Users wind this toy with finger and thumb, at the side of its chest. Distances are outward from the toy's middle, along the winding shaft.

- Shaft: 1.5 mm steel, knurled near its end, which lies at 17.6 mm.
- A moving plate of the motor crosses close to the shaft and reaches out to 7.65 mm.
- The chest wall has a round opening of 4.4 mm. Round it, the outside of the chest bulges to about 14 mm.
- A fixed bar passes 7 mm above the shaft's axis.
- Winding takes 9 N mm, and up to 19 N mm when the spring slips at the end. The knob must not turn on its shaft or come off.
- It must not rub on the chest as the toy runs, because it turns with the spring.
- No sharp edges: the toy is for ages eight and up.
- 300,000 a year.

The grip has to stay outside the chest, while the shaft needs a long hold, so the knob has a slim stem that reaches inward through the wall. The stem is 3.8 mm across, with 0.3 mm round it in the opening, and ends at 8.8 mm, clear of the moving plate. Its bore is 8.8 mm deep and 0.02 mm under the shaft's size. The knurl bites into that length and carries the torque.

The grip is 6 mm across and 4.6 mm long, and starts at 14.5 mm, half a millimetre off the chest. At the slip, fingers must supply 19 / 3 = 6.3 N at the rim, so twelve flutes help them. The outer edge is rounded to 0.8 mm.

It is moulded in ABS and parted under the grip. The shaft stops 1.5 mm below the outer face, so no steel shows.

The model, in FreeCAD:

```python
"""Knob. Its stem passes through the torso's side, and its grip stands 0.5 clear of the chest."""

import math
import FreeCAD as App
import Part
from FreeCAD import Vector

DRAFT = 0.6  # degrees, of the stem and the flutes; the bore has none
LEAD = 0.3  # lead-in of pegs and holes
KNURL_PRESS = 0.02  # of a steel pin in a moulding; its knurl, which is not drawn, bites deeper
WIRE = 1.5  # the winding shaft
KNOB_D, KNOB_LENGTH, KNOB_GRIP, KNOB_STEM, KNOB_END, KNOB_EDGE, KNOB_FLUTES, KNOB_BORE = 6, 10.3, 4.6, 3.8, 19.1, 0.8, 12, 8.8


def post(d, root, tip, at=(0, 0), draft=DRAFT):
    """A post, or the steel for a hole, along Z: d across at its tip and drafted from its root."""
    length, base = abs(tip - root), Vector(*at, min(root, tip))
    if not draft:
        return Part.makeCylinder(d / 2, length, base)
    wide = d / 2 + length * math.tan(math.radians(draft))
    if tip > root:
        return Part.makeCone(wide, d / 2, length, base)
    return Part.makeCone(d / 2, wide, length, base)


def edges_at(shape, z):
    """The edges centred at height z."""
    return [e for e in shape.Edges if abs(e.CenterOfMass.z - z) < 1e-4]


def peg(d, root, tip, at=(0, 0), draft=0, lead=LEAD):
    """A post with a lead-in at its tip."""
    plain = post(d, root, tip, at, draft)
    return plain.makeChamfer(lead, edges_at(plain, tip))


def bore(d, mouth, end, at=(0, 0), draft=0, lead=LEAD):
    """The steel for a hole with a lead-in at its mouth."""
    wide = d + 2 * (abs(end - mouth) - lead) * math.tan(math.radians(draft))
    return post(d, mouth, end, at, draft).fuse(post(wide, mouth, mouth + math.copysign(lead, end - mouth), at, 45))


face, stem = KNOB_END - KNOB_GRIP, KNOB_END - KNOB_LENGTH
origin, axis = Vector(0, 0, 0), Vector(0, 0, 1)

grip = post(KNOB_D - 0.2, face, KNOB_END, draft=1)
grip = grip.makeFillet(KNOB_EDGE, edges_at(grip, KNOB_END))
grip = grip.rotated(origin, axis, 180 / KNOB_FLUTES)  # puts the seam of the cone in a flute
flute = post(1, KNOB_END + 1, face, (KNOB_D / 2 + 0.15, 0))
grip = grip.cut([flute.rotated(origin, axis, 360 * (k + 0.5) / KNOB_FLUTES) for k in range(KNOB_FLUTES)])

knob = grip.fuse(peg(KNOB_STEM, face, stem, draft=DRAFT)).removeSplitter()
result = knob.cut(bore(WIRE - KNURL_PRESS, stem, stem + KNOB_BORE)).removeSplitter()
Part.show(result)
```
